- Lifts and releases the sprung bolt of a hand-set parking lock on an exoskeleton's hip.
- Datum: the shaft's own axis, z = 0 at its middle.
- Bearings: two fins with 12 mm bores, from z 9 to 13 on each side.
- Bolt: slides square to the axis, pulled one way by a 10 N spring. Its head, 16.8 wide and centred on z = 0, hooks round the shaft with an opening 12.4 long in the sliding direction.
- With the levers upright the bolt must be held right out. Laid 90° to either side, they must let it drop at least 4 mm.
- Levers: one at each end, 3 thick, inner faces at z ±13.2, with two-flat holes 10.2 across and 7.2 between flats, the flats running along the lever. Upright levers point along the bolt's slide. They must not work loose.
- One lever may be caught while a hand pushes the other with 50 N, 30 mm from the axis.
- Used at every fitting; 40 a year.

The hook must ride high with the levers upright and low with them laid to either side. A round bar with two opposite flats does that both ways. I turn it to 11.95 and mill the middle 17.4 mm down to 3 mm between flats. The rounded edge holds the bolt at 6 mm from the axis and the flat lets it go to 1.5, a drop of 4.5.

The flats are 0.6 longer than the bolt's head is wide, and stop short of the fins, so full round runs in both bores.

That leaves a blade of 12 × 3. If one lever is caught and the other pushed, 50 N × 30 mm twists it to about 49 MPa. The M3 tap drills run 0.2 into the blade's ends and leave walls of 0.25 there; counted as two bars of 4.7 × 3, that section takes about 76 MPa. Both are easy for 42CrMo4, which I choose because the bolt's hook rubs on the blade's edges.

Each end has a 10 mm stub with flats 7 apart and an M3 thread. The stub is 2.8 long under a 3 mm lever, so a screw and washer clamp the lever hard to the shoulder. Medium threadlocker keeps the screw from working loose. It is blackened against rust.

The model, in CadQuery:

```python
"""Cam shaft."""

import math
import cadquery as cq

FIT = 0.05  # comes off spigots and running shafts
PITCH = {3: 0.5, 4: 0.7, 5: 0.8, 6: 1, 8: 1.25}
TAP_RUN = 3  # pitches drilled beyond a blind thread
FIN_T = 4
FIN_PITCH = 11
CAM_D = 12
CAM_FLAT = 1.5
CAM_W = 17.4
CAM_PLAY, CAM_STUB_D, CAM_STUB_FLAT, CAM_THREAD = 0.2, 10, 3.5, 6
CAM_HALF = FIN_PITCH + FIN_T / 2 + CAM_PLAY
LEVER_T = 3


def chamfered(corners):
    """The points of a closed outline whose corners are (r, z), or (r, z, chamfer)."""
    points = []
    for before, (r, z, *cut), after in zip(corners[-1:] + corners, corners, corners[1:] + corners[:1]):
        for other in (before, after) if cut else ():
            share = cut[0] / math.dist((r, z), other[:2])
            points.append((r + (other[0] - r) * share, z + (other[1] - z) * share))
        points += [] if cut else [(r, z)]
    return points


def tapped(d, depth):
    """A blind thread with its deeper tap drill, down from the origin."""
    thread = cq.Workplane("XY").circle(d / 2).extrude(-depth)
    drill = cq.Workplane("XY").circle((d - PITCH[d]) / 2).extrude(-(depth + TAP_RUN * PITCH[d]))
    return thread.union(drill)


CAM_END = CAM_HALF + LEVER_T - CAM_PLAY
CAM_SHAFT = [(0, -CAM_END), (CAM_STUB_D / 2, -CAM_END, 0.3), (CAM_STUB_D / 2, -CAM_HALF), ((CAM_D - FIT) / 2, -CAM_HALF, 0.3),
             ((CAM_D - FIT) / 2, CAM_HALF, 0.3), (CAM_STUB_D / 2, CAM_HALF), (CAM_STUB_D / 2, CAM_END, 0.3), (0, CAM_END)]

cam_flats = (
    cq.Workplane("XY")
    .pushPoints([(0, k * (CAM_FLAT + CAM_D / 2)) for k in (1, -1)])
    .box(CAM_D, CAM_D, CAM_W)
)
end = (
    cq.Workplane("XY", origin=(0, 0, CAM_HALF))
    .pushPoints([(0, k * (CAM_STUB_FLAT + 1)) for k in (1, -1)])
    .box(CAM_D, 2, LEVER_T, centered=(True, True, False))
    .union(tapped(3, CAM_THREAD).translate((0, 0, CAM_END)))
)

shaft = (
    cq.Workplane("XZ")
    .polyline(chamfered(CAM_SHAFT))
    .close()
    .revolve(360, (0, 0, 0), (0, 1, 0))
    .cut(cam_flats)
    .cut(end)
    .cut(end.mirror("XY"))
)

result = shaft
```
